Weather cover for the body of a six-rotor drone. A metal frame inside carries the arms, so the cover bears only handling, rain and dust. Datum: body centre at the height of the arm axes, z up, y aft.

- Rests on a round plate of 268 mm diameter at z = -54.5, and is lowered over a frame of 127.5 mm radius.
- Six level arm sockets, every 60 degrees from x, are pushed in through it from outside once it is on, and screwed to the frame. Each is 45.8 mm in diameter over its last 11 mm, up to a 48 mm shoulder at radius 232. Each has an M3 thread on top at radius 224.
- Two batteries, each 65 x 190 mm, centred at x = ±34.5, lift out upward. Their tops lie at z = 71.5. The deck under them, a plate of 120 mm radius cut off at y = ±114, also goes in and out from above with the cover on.
- A 266 mm lid closes the top. Hinge screws M2.5 at (±13, 124.8); latch tongues at 220 and 320 degrees reach out to radius 128 and hook under the edge.
- Rotor blades sweep beyond radius 285.
- 100 a year, with cheap tooling.

This is a large hollow body with six side branches. An injection mould would need a core for every branch, which 100 a year can't repay. I have it rotationally moulded in PA6 as one closed skin, 2.1 mm thick, and mill the openings afterwards.

- **Bottom:** an opening of 128 mm radius passes the frame with 0.5 mm to spare and leaves a 4 mm rim on the plate for sealant.
- **Top:** the opening has a radius of 121 mm, which passes the deck with 1 mm to spare. The batteries' corners lie at 116 mm, so they lift out. A flat at y = 116 clears the deck by 2 mm and leaves land for the hinge.
- **Branches:** each tapers from about 54 mm at the body to 50 mm and blends into the body with an 11 mm radius. The last 30 mm is parallel outside and bored to 46 mm, which gives the socket 0.1 mm all round. A 3.1 mm hole on top takes the locating screw.

The outside is painted.

CAD program (FreeCAD, mm):

```python
"""Body shell."""

import math
import FreeCAD as App
import Part
from FreeCAD import Vector

CLEAR = {2.5: 2.9, 3: 3.4, 4: 4.5, 5: 5.5}
CLOSE_HOLE = 3.1  # for an M3 screw that locates
ARMS = range(6)
ARM_STEP = 60
ARM_Z = 417.5
BELLY_Z = 360
BELLY_T = 3
BODY_Z, RIM_Z = BELLY_Z + BELLY_T, 489
WALL = 2.1
NECK_R, HATCH_R, HATCH_FLAT, FLOOR_OPEN_R = 133, 121, 116, 128
BODY_CURVE = [(132, BODY_Z - ARM_Z), (146, -42.5), (156, -24.5), (160.5, 0), (157, 29), (147, 51.5), (NECK_R, 65)]
STUB_ROOT, STUB_END, STUB_ROOT_D, STUB_END_D, STUB_BLEND = 135, 232, 60, 50, 11
STUB_BORE, STUB_BORE_DEPTH, STUB_SCREW_Z = 46, 30, -8  # the stub is parallel round its bore, and a screw on top pins it to the socket
HINGE_Y = 136.8
HINGE_BODY_HOLES = [(x, HINGE_Y - 12) for x in (-13, 13)]

AXIS_Z = Vector(0, 0, 1)


def polar(r, angle):
    return (r * math.cos(math.radians(angle)), r * math.sin(math.radians(angle)))


def level(places, z):
    return [Vector(x, y, z) for x, y in places]


STUB_SCREWS = [polar(STUB_END + STUB_SCREW_Z, ARM_STEP * k) for k in ARMS]


def outward(x):
    """On the axis of an arm, x from the centre: z points outward and x downward."""
    return App.Placement(Vector(x, 0, 0), App.Rotation(Vector(0, 1, 0), 90))


def on_arm(shape, k, x):
    """The shape placed on the axis of arm k, x from the centre."""
    turn = App.Placement(Vector(0, 0, 0), App.Rotation(AXIS_Z, ARM_STEP * k))
    return shape.transformed((turn * outward(x)).toMatrix())


def line(a, b):
    return Part.LineSegment(a, b).toShape()


def spline(points):
    curve = Part.BSplineCurve()
    curve.interpolate(points)
    return curve.toShape()


def body_section(inset):
    """Half the section of the round body, inset from its outside."""
    points = [Vector(x, 0, z) for x, z in BODY_CURVE]
    bottom, top = BODY_Z - ARM_Z + inset, RIM_Z - ARM_Z - inset
    if inset:
        curve = spline(points)
        wall = []
        for k in range(1, 16):
            u = curve.getParameterByLength(curve.Length * k / 16)
            t = curve.tangentAt(u)
            wall.append(curve.valueAt(u) + Vector(-t.z, 0, t.x) * inset)
        start = Vector(BODY_CURVE[0][0] - 0.37 * inset, 0, bottom)
        end = Vector(NECK_R - inset, 0, BODY_CURVE[-1][1] - 0.57 * inset)
        points = [start] + wall + [end]
    neck = NECK_R - inset
    radius = 1.2 if inset else 2
    bend = radius * (1 - math.sqrt(0.5))
    arc_start = Vector(neck, 0, top - radius)
    arc_end = Vector(neck - radius, 0, top)
    edges = [
        spline(points),
        line(points[-1], arc_start),
        Part.Arc(arc_start, Vector(neck - bend, 0, top - bend), arc_end).toShape(),
        line(arc_end, Vector(0, 0, top)),
        line(Vector(0, 0, top), Vector(0, 0, bottom)),
        line(Vector(0, 0, bottom), points[0]),
    ]
    return Part.Face(Part.Wire(edges))


def body_skin(inset=0, end=STUB_END):
    """The round body with its six stubs blended in."""
    root = Vector(STUB_ROOT_D / 2 - inset, 0, STUB_ROOT)
    parallel = Vector(STUB_END_D / 2 - inset, 0, STUB_END - STUB_BORE_DEPTH)
    tip = Vector(STUB_END_D / 2 - inset, 0, end)

    # the flare leaves the parallel part at a tangent
    dx, dz = root.x - parallel.x, parallel.z - root.z
    flare_r = (dx**2 + dz**2) / (2 * dx)
    half = math.asin(dz / flare_r) / 2
    middle = Vector(parallel.x + flare_r * (1 - math.cos(half)), 0, parallel.z - flare_r * math.sin(half))
    edges = [
        line(root, Vector(0, 0, STUB_ROOT)),
        line(Vector(0, 0, STUB_ROOT), Vector(0, 0, end)),
        line(Vector(0, 0, end), tip),
        line(tip, parallel),
        Part.Arc(parallel, middle, root).toShape(),
    ]
    stub = Part.Face(Part.Wire(edges)).revolve(Vector(0, 0, 0), AXIS_Z, 360)

    skin = body_section(inset).revolve(Vector(0, 0, 0), AXIS_Z, 360)
    skin = skin.rotated(Vector(0, 0, 0), AXIS_Z, ARM_STEP / 2)
    for k in ARMS:
        skin = skin.fuse(on_arm(stub, k, 0))
    roots = [e for e in skin.Edges if isinstance(e.Curve, Part.BSplineCurve) and e.BoundBox.ZLength < STUB_ROOT_D + 1]
    return skin.makeFillet(STUB_BLEND + inset, roots)


def hatch():
    """The opening under the lid, with a flat for the hinge."""
    corner_r = 30
    y = HATCH_FLAT - corner_r
    x = math.sqrt((HATCH_R - corner_r) ** 2 - y**2)
    angle = math.degrees(math.atan2(y, x))
    mx, my = polar(corner_r, (angle + 90) / 2)
    cx, cy = polar(HATCH_R, angle)
    edges = [
        line(Vector(-x, HATCH_FLAT, 0), Vector(x, HATCH_FLAT, 0)),
        Part.Arc(Vector(x, HATCH_FLAT, 0), Vector(x + mx, y + my, 0), Vector(cx, cy, 0)).toShape(),
        Part.Arc(Vector(cx, cy, 0), Vector(0, -HATCH_R, 0), Vector(-cx, cy, 0)).toShape(),
        Part.Arc(Vector(-cx, cy, 0), Vector(-x - mx, y + my, 0), Vector(-x, HATCH_FLAT, 0)).toShape(),
    ]
    return Part.Face(Part.Wire(edges))


def drill(radius, depth, place=Vector(0, 0, 0)):
    """A cutter that reaches depth below the place and as far above it."""
    return Part.makeCylinder(radius, 2 * depth, place - Vector(0, 0, depth))


def make_body_shell():
    shell = body_skin().cut(body_skin(WALL, STUB_END + 1))
    opening = hatch().translated(Vector(0, 0, RIM_Z - ARM_Z))
    shell = shell.cut(opening.extrude(Vector(0, 0, -2 * WALL)))
    shell = shell.cut(drill(FLOOR_OPEN_R, 2 * WALL, Vector(0, 0, BODY_Z - ARM_Z)))
    for place in level(HINGE_BODY_HOLES, RIM_Z - ARM_Z):
        shell = shell.cut(drill(CLEAR[2.5] / 2, WALL + 0.5, place))
    for k in ARMS:
        shell = shell.cut(on_arm(drill(STUB_BORE / 2, STUB_BORE_DEPTH), k, STUB_END))
    for place in level(STUB_SCREWS, STUB_END_D / 2):
        shell = shell.cut(drill(CLOSE_HOLE / 2, WALL + 1, place))
    return shell


result = make_body_shell()
Part.show(result)
```
